The elbow of our robot turns about a level axis, and the forearm tube stands square to it. Design the piece that links them, 200 a year. Origin: where the two axes cross; x toward the elbow, z up the tube.

- Elbow: a disc Ø123.94, 12.5 long, whose face lies at x = 95.5. It has 12 radial M5 threads at x = 89, the first 15° from straight down, and a 5 mm key pin at the bottom. A band 13 wide, Ø140 outside, for a Ø136 seat, covers the screws.
- Tube: Ø68.8, with an end plug that bears at z = 150. Six M5 × 20 screws on Ø36, the first at 30°, come down through the plug's 8 mm floor, with a 5 mm dowel on the +x side. The tube is also bonded in.
- The folded upper arm passes at x = 107. The elbow's own end ring, Ø140, begins at x = 96 and doesn't turn with the forearm.

Cables run through. Loads: 230 N m of bending, 46 N m of twist from the held load, or 140 N m for an instant if the tool jams. Coolant mist.

A Ø140 round has to flow into a Ø74 neck at a right angle, hollow for the cables. Milled from solid it would be mostly chips, so I sand cast it in A356 round one core, with 6 mm walls that thin to about 5 mm in the curve, and mill both ends.

The elbow end is a Ø124 socket 12.5 mm deep with a ledge behind it, a key slot and 12 countersunk holes under the band's seat.

The tube's socket is Ø69, which leaves 0.1 mm all round for epoxy. Its mouth is cut at 30°, so it is 40 mm deep on the elbow side and 80 mm on the other. The wall there is only 2.5 mm. If it took all 230 N m alone, it would see 230,000 / 9,700 = 24 MPa, which A356 bears.

The socket's floor is 12 mm thick, as deep as the M5 screws reach, with a Ø22 hole for the cables. The dowel's hole is 0.1 mm over size, because the socket already centres the tube.

The part in CadQuery (millimetres):

```python
"""Forearm bend."""

from math import cos, radians, sin
import cadquery as cq

ARM_OFFSET, FOREARM_OFFSET = 216, 39  # beside the base axis
WIDE_PLAY = 0.1
SEAM_GAP = 0.5  # between links that turn on each other
LEAD_IN = 0.5
CLEAR = {2: 2.4, 2.5: 2.9, 3: 3.4, 4: 4.5, 5: 5.5, 6: 6.6, 8: 9, 10: 11}  # ISO 273
COUNTERSUNK_HEAD = 2.24  # x the thread, ISO 10642
SUNK = 0.1  # countersunk heads lie so far under a round face
CAST_STOCK = 2

ELBOW_D, ELBOW_FRONT = 140, -81
NECK_DEPTH = 12.5
NECK_LEDGE = 6
NECK_SCREW = (5, 16)
ARM_KEY = (5, 10, 3.5, 6.5)
KEY_PLAY = 0.02
ARM_BAND = 13
ARM_BAND_SEAT = 136
ARM_SCREWS = 12
BEND_FACE = ARM_OFFSET + ELBOW_FRONT - SEAM_GAP - FOREARM_OFFSET
BEND_NECK, BEND_WALL, BEND_END, BEND_ANGLE, SOCKET_FLOOR = 74, 6, 210, 30, 150
BEND_BORE, BEND_MOUTH = 124, 114  # the socket for the elbow's link disc, and the way through behind it
BEND_ROWS = ((BEND_FACE, 70, BEND_FACE, -70, 70), (72, 69, 66, -70, 69), (53, 68, 31, -67, 66), (38, 71, -38, -2, 48),
             (37, 94, -37.5, 56, 37), (BEND_NECK / 2, 118, -BEND_NECK / 2, 118, BEND_NECK / 2))
STATIONS = 24  # steps from section to section in each span of the bend
FORE_TUBE = 69
SOCKET_WEB = 12
SOCKET_HOLE = 22
PLUG_CIRCLE, PLUG_SCREWS, PLUG_SCREW, PLUG_DOWEL = 36, 6, (5, 20), (5, 16)  # the plug in the tube's lower end


def slant(z, angle):
    """A plane through height z on the axis that rises toward +x."""
    a = radians(angle)
    return cq.Plane(origin=(0, 0, z), xDir=(cos(a), 0, sin(a)), normal=(-sin(a), 0, cos(a)))


def countersunk(d, head, depth):
    """The tool for a countersunk hole. Its mouth is at z = 0, with z pointing out of the metal."""
    return (
        cq.Workplane("XZ")
        .polyline([(0, 0.2), (head / 2 + 0.2, 0.2), (d / 2, (d - head) / 2), (d / 2, -depth), (0, -depth)])
        .close()
        .revolve(360, (0, 0), (0, 1))
        .val()
    )


def slot_depth(key):
    return key[3] + key[0] / 2 + 1


def half_oval(row, side):
    """Half an oval section, on the side of +y or -y."""
    inner, outer, half = row
    across = outer - inner
    return cq.Edge.makeEllipse(
        half.y, across.Length / 2, (inner + outer) * 0.5, across.cross(cq.Vector(0, 1, 0)), cq.Vector(0, side, 0), -90, 90
    )


def bend_body(inset):
    """A smooth body along BEND_ROWS (a cubic B-spline through oval sections) that runs on as a straight neck, or the room inset within it."""
    rows = []
    for xi, zi, xo, zo, half in BEND_ROWS:
        inner, outer = cq.Vector(xi, 0, zi), cq.Vector(xo, 0, zo)
        step = (outer - inner).normalized() * inset
        rows.append([inner + step, outer - step, cq.Vector(0, half - inset, 0)])

    def mixed(*shares):
        return [sum((row[k] * share for row, share in shares), cq.Vector(0, 0, 0)) for k in range(3)]

    rows = [mixed((rows[0], 2), (rows[1], -1)), *rows, mixed((rows[-1], 2), (rows[-2], -1))]
    spans = []
    for a, b, c, d in zip(rows, rows[1:], rows[2:], rows[3:]):
        steps = [k / STATIONS for k in range(STATIONS + 1)]
        spans.append([
            mixed((a, (1 - t) ** 3 / 6), (b, (3 * t**3 - 6 * t**2 + 4) / 6), (c, (-3 * t**3 + 3 * t**2 + 3 * t + 1) / 6), (d, t**3 / 6))
            for t in steps
        ])
    last, up = spans[-1][-1], cq.Vector(0, 0, BEND_END + 60 - BEND_ROWS[-1][1])
    spans.append([last, [last[0] + up, last[1] + up, last[2]]])

    # the skin of the +y half of each span, and its mirror image
    faces = []
    for span in spans:
        wires = [cq.Wire.assembleEdges([half_oval(row, 1), cq.Edge.makeLine(row[0], row[1])]) for row in span]
        skin = cq.Workplane(obj=cq.Solid.makeLoft(wires)).faces(">Y").val()
        faces += [skin, skin.mirror("XZ")]
    for row in (spans[0][0], spans[-1][-1]):
        faces.append(cq.Face.makeFromWires(cq.Wire.assembleEdges([half_oval(row, 1), half_oval(row, -1)])))
    return cq.Workplane(obj=cq.Solid.makeSolid(cq.Shell.makeShell(faces)))


BEND_LINK = cq.Plane(origin=(BEND_FACE, 0, 0), xDir=(0, 0, -1), normal=(1, 0, 0))
BEND_TOP = slant(BEND_END, -BEND_ANGLE)


def bend_room():
    hole, wall, under, top = SOCKET_HOLE / 2, BEND_NECK / 2, SOCKET_FLOOR - SOCKET_WEB, SOCKET_FLOOR + CAST_STOCK  # the socket's floor
    floor = (
        cq.Workplane("XZ")
        .moveTo(hole, top)
        .lineTo(hole, under + 3)
        .tangentArcPoint((hole + 3, under), relative=False)
        .lineTo(wall - BEND_WALL - 4, under)
        .lineTo(wall, under - BEND_WALL - 4)
        .lineTo(wall, top)
        .close()
        .revolve(360, (0, 0), (0, 1))
    )
    return (
        bend_body(BEND_WALL)
        .cut(cq.Workplane(BEND_LINK).workplane(offset=-NECK_DEPTH - NECK_LEDGE).rect(200, 200).extrude(50))
        .faces(">X").edges().fillet(3)
        .union(cq.Workplane(BEND_LINK).circle(BEND_MOUTH / 2).extrude(-NECK_DEPTH - NECK_LEDGE - 1))
        .cut(floor)
    )


def make_forearm_bend():
    bend = (
        bend_body(0)
        .cut(bend_room())
        .cut(cq.Workplane("XY", origin=(0, 0, SOCKET_FLOOR)).circle(FORE_TUBE / 2).extrude(BEND_END))
        .cut(cq.Workplane(BEND_TOP).rect(200, 200).extrude(200))
    )

    # the seat of a band that lies flush, black on black, over the link disc's screws
    bend = bend.cut(cq.Workplane(BEND_LINK).circle(ELBOW_D / 2 + 1).circle(ARM_BAND_SEAT / 2).extrude(-ARM_BAND))

    # the socket for the link disc, with the slot for its key pin
    socket = countersunk(BEND_BORE, BEND_BORE + 2 * LEAD_IN, NECK_DEPTH).moved(BEND_LINK.location)
    depth = slot_depth(ARM_KEY)
    slot = (
        cq.Workplane(BEND_LINK)
        .center(BEND_BORE / 2 - 1 + 5, 0)
        .rect(10, ARM_KEY[0] + KEY_PLAY)
        .extrude(-depth)
    )
    bend = bend.cut(cq.Workplane(obj=socket)).cut(slot)

    # the link disc's screws
    screw = countersunk(
        CLEAR[NECK_SCREW[0]], COUNTERSUNK_HEAD * NECK_SCREW[0] + 2 * SUNK, (ARM_BAND_SEAT - BEND_BORE) / 2 + 0.5
    )
    outward = cq.Location(cq.Vector(ARM_BAND_SEAT / 2, 0, -ARM_BAND / 2), cq.Vector(0, 1, 0), 90)
    for k in range(ARM_SCREWS):
        turn = cq.Location(cq.Vector(0, 0, 0), cq.Vector(0, 0, 1), (k + 0.5) * 360 / ARM_SCREWS)
        bend = bend.cut(cq.Workplane(obj=screw.moved(BEND_LINK.location * turn * outward)))

    # the plug's screws and dowel
    floor = cq.Workplane("XY", origin=(0, 0, SOCKET_FLOOR))
    threads = (
        floor.polarArray(PLUG_CIRCLE / 2, 180 / PLUG_SCREWS, 360, PLUG_SCREWS)
        .circle(PLUG_SCREW[0] / 2)
        .extrude(-SOCKET_WEB)
    )
    # Beside a pilot a dowel is tight in one piece only: the other's hole has play for both holes' positions.
    dowel = floor.moveTo(PLUG_CIRCLE / 2, 0).circle((PLUG_DOWEL[0] + WIDE_PLAY) / 2).extrude(-SOCKET_WEB)
    return bend.cut(threads).cut(dowel)


result = make_forearm_bend()
```
